For heavy samples, loose weights are hung on two pins at the end of a balance beam. Each pin fixes the arm at which its weight acts. Datum: the face of the beam's lug; the pin is horizontal.

- The lug has an M4 × 0.7 thread, usable to 7 mm depth.
- The weight must hang 8 mm outside the face. This distance is set against a test mass, by at least 0.5 mm either way, and then locked. 1 mm changes the reading by 4.6 g.
- The weight hangs by a tab 1.5 mm thick with a 6.5 mm hole, bevelled to a narrow edge. It must find the same place every time and not slip off when the beam tilts 2 degrees.
- Load 2.9 N.
- Handled daily by pupils; 20,000 a year, two for each balance.

Everything here is round, so I turn the pin from 8 mm free-cutting steel bar in one chucking, mill the slot and nickel plate it.

The tab hangs in a V groove 2.6 mm in diameter at its root. Outside the groove the tip is 4.8 mm, which passes the 6.5 mm hole and then keeps the tab from sliding off. Inside it, a cone rises to an 8 mm collar that the hole cannot pass, so a tab pushed too far slides back into the groove.

The thread reaches 5.5 mm into the lug. A 0.6 mm screwdriver slot in the tip turns the pin, 3.2 g of reading to a turn, and holds it while a thin M4 nut is locked against the lug. There is 1.6 mm between nut and collar for setting.

At the nut's outer face the 3 mm core sees 2.9 × 6 / 2.65 = 7 MPa.

The model, in CadQuery:

```python
"""Hanger pin, drawn upright: z points out of the lug, the groove's root lies at z = 0 and the lug's face at z = -8."""

import cadquery as cq

HANGER_M = 4
HANGER_THREAD, HANGER_CORE = (-13.5, -5.9), 3
HANGER_HEAD = [(3.7, -4.4), (4, -4.1), (4, -3.5), (1.3, 0), (2.4, 1.4), (2.4, 2.7), (1.9, 3.2)]  # radius, z; no tab passes the collar, whose cone leads it into the groove
HANGER_SLOT = (0.6, 1)  # width, depth: a screwdriver sets the arm and holds it while the nut is locked

(tip, end), core, r, (width, depth) = HANGER_THREAD, HANGER_CORE / 2, HANGER_M / 2, HANGER_SLOT
top = HANGER_HEAD[-1][1]

pin = (
    cq.Workplane("XZ")
    .polyline([(0, tip), (core, tip), (r, tip + r - core), (r, end), (core, end), (core, HANGER_HEAD[0][1]), *HANGER_HEAD, (0, top)])
    .close()
    .revolve(360, (0, 0), (0, 1))
)
slot = cq.Workplane("XY", origin=(0, 0, top)).rect(width, 4 * r).extrude(-depth)

result = pin.cut(slot)
```
